Sprung struts press a pipe robot's wheels to the wall, and this part is the strut's body, pivoting on a 6 mm pin in a bronze bush of 8 mm outside diameter and 7.9 mm length. With the pin as datum, the fork round it has an 8 mm slot whose floor lies 7 mm behind and ears that reach 5.5 mm outward and to each side, their corners rounded to a 5 mm radius; along the strut come a spring 10.6 mm across and 52.5 mm long, and a sliding piston of 10.9 mm whose head ends at 63 mm, where an M13 × 0.5 cap closes the strut, and whose tail ends at 22 mm and must stop after 14.5 mm of travel. It carries 330 N from the spring (64 N as fitted), 1,000 N on that stop and a pull of 450 N when the arms fold, in damp air; 18 are made a year.

I turn this from 6061 bar, ball end and flats first while it is solid, then the bore and the thread. Hard anodising gives the piston a surface it won't wear through.

The foot is a ball of 6.5 mm radius, which clears the slot's floor by 0.5 mm. Flats make it 7 mm thick for the 8 mm slot. They run 6.5 mm past the pin, so the round body clears the fork's rounded ears by 0.8 mm.

The bore is 11 mm and its flat floor lies 7.5 mm from the pin, which is where the piston's tail lands after 14.5 mm. The stop's load goes through the floor's middle straight into the foot. Beside the flats the floor is only 1 mm thick, and only the spring bears there.

The outside is 13 mm, a 1 mm wall. The thread's root has the least section: the pull of 450 N and the fitted spring's 64 N, 514 N on 25.5 mm², are 20 MPa. A plain nose leads the cap on.

The part in CadQuery (millimetres):

```python
"""Strut tube."""

import math

import cadquery as cq

EASE = 0.3  # chamfer of small bores and journals
TUBE_D, TUBE_END, TUBE_SEAM, TUBE_CHEEK, EYE_T = 13, 63, 20, 6.5, 7
TUBE_BORE = 11
TUBE_FLOOR = 7.5
TUBE_NOSE = (12.3, 1.7)
EYE_BORE = 8

SEAM_GROOVE = (0.5, 0.2)  # width, depth: a shallow line turned round the outside, TUBE_SEAM from the pin; nothing fits in it
TUBE_TOP = [(TUBE_D / 2, TUBE_END - TUBE_NOSE[1] - 0.5), (TUBE_NOSE[0] / 2, TUBE_END - TUBE_NOSE[1]), (TUBE_NOSE[0] / 2, TUBE_END)]

r = TUBE_D / 2
groove = [
    (r, TUBE_SEAM - SEAM_GROOVE[0] / 2),
    (r - SEAM_GROOVE[1], TUBE_SEAM - SEAM_GROOVE[0] / 2),
    (r - SEAM_GROOVE[1], TUBE_SEAM + SEAM_GROOVE[0] / 2),
    (r, TUBE_SEAM + SEAM_GROOVE[0] / 2),
]

body = (
    cq.Workplane("XZ")
    .moveTo(0, -r)
    .threePointArc((r * math.sqrt(0.5), -r * math.sqrt(0.5)), (r, 0))
    .polyline([*groove, *TUBE_TOP, (0, TUBE_END)], includeCurrent=True)
    .close()
    .revolve(360, (0, 0, 0), (0, 1, 0))
)

cheeks = (
    cq.Workplane("XY")
    .pushPoints([(0, s * (EYE_T + TUBE_D) / 2) for s in (1, -1)])
    .box(2 * TUBE_D, TUBE_D, 2 * TUBE_D)
    .translate((0, 0, TUBE_CHEEK - TUBE_D))
)
body = body.cut(cheeks)

# Flat-bottomed bore with a lead-in
tube_bore = cq.Workplane("XY", origin=(0, 0, TUBE_FLOOR)).circle(TUBE_BORE / 2).extrude(TUBE_END - TUBE_FLOOR)
body = body.cut(tube_bore)
body = body.faces(">Z").edges(cq.selectors.RadiusNthSelector(0)).chamfer(EASE)

# Eye bore, eased on both cheeks
eye_bore = cq.Workplane("XZ").circle(EYE_BORE / 2).extrude(EYE_T / 2, both=True)
body = body.cut(eye_bore)
body = body.edges("%CIRCLE").edges(cq.selectors.RadiusNthSelector(0)).chamfer(EASE)

result = body
```
